A 50 mm pivot pin on a cart's rocking axle must neither creep out of its lug nor turn in it, yet must come out for service with ordinary spanners. Design the piece that locks it. The pin sticks out of the lug's flat outer face. Directly at that face its underside has a slot 13 mm wide, with a flat floor 17 mm below the pin's axis. The lug offers two M12 threads, 37 mm below the axis and 60 mm to either side of it. The lug's face extends 81 mm below the axis and at least as far to each side. The pin carries up to 54 kN, so at a friction of 0.2 the rocking can push it lengthwise with 10.8 kN. The place is low down, damp and dusty. 120 a year.

A flat plate screwed to the lug can do both jobs if its upper edge enters the slot. The slot's walls hold the pin lengthwise, and its flat floor, resting on the plate's edge, keeps the pin from turning.

I cut it from 12.7 mm S355, which leaves 0.3 mm of play in the 13 mm slot. That is true only of the nominal thickness: rolled plate can come half a millimetre or more over it, and then doesn't enter the slot. So a plate of more than 12.9 mm must be milled down to 12.7 mm on one face before it is plated. The plate is 160 × 40 mm. With its holes on the middle line, 37 mm below the pin's axis, the upper edge comes to 17 mm, exactly at the slot's floor. The 13.5 mm holes allow it to be pushed up against the flat before the screws are tightened.

The overlap is a segment 8 mm high, about 200 mm², so 10.8 kN presses with 54 MPa. Bending is worse. Pushed outward, the pin pulls at the middle of the plate, between screws 120 mm apart. Without counting on the screws to clamp the ends stiffly, that is 10.8 kN × 120 mm / 4 = 324 N m, or 301 MPa in the section of 40 × 12.7 mm. S235 yields at 235 MPa and would stay bent, so the plate is of S355, which yields at 355 MPa and bears this at the same size.

The plate is laser-cut with 5 mm corners, tumbled to take off the burr, and zinc plated against the damp. It is symmetrical and fits either way round.

The part in build123d (millimetres):

```python
"""Keeper. The origin is the middle of the face that lies on the lug, 37 mm below the pin's axis; y points up, z away from the lug."""

from build123d import *

KEEPER_T = 12.7  # S355 plate; if over 12.9, it is milled down to this
CLEAR = {3: 3.4, 4: 4.5, 5: 5.5, 6: 6.6, 8: 9, 10: 11, 12: 13.5, 16: 17.5}  # clearance holes
SIDES = (-1, 1)
KEEPER = (160, 40)
KEEPER_SCREWS = 120


def circles(d, spots):
    with BuildSketch() as holes:
        with Locations(*spots):
            Circle(d / 2)
    return holes.sketch


def grid(middle, between):
    """Two or four spots round a middle."""
    return sorted({(middle[0] + s * between[0] / 2, middle[1] + t * between[1] / 2) for s in SIDES for t in SIDES})


with BuildPart() as plate:
    with BuildSketch():
        RectangleRounded(*KEEPER, 5)
        add(circles(CLEAR[12], grid((0, 0), (KEEPER_SCREWS, 0))), mode=Mode.SUBTRACT)
    extrude(amount=KEEPER_T)

result = plate.part
```
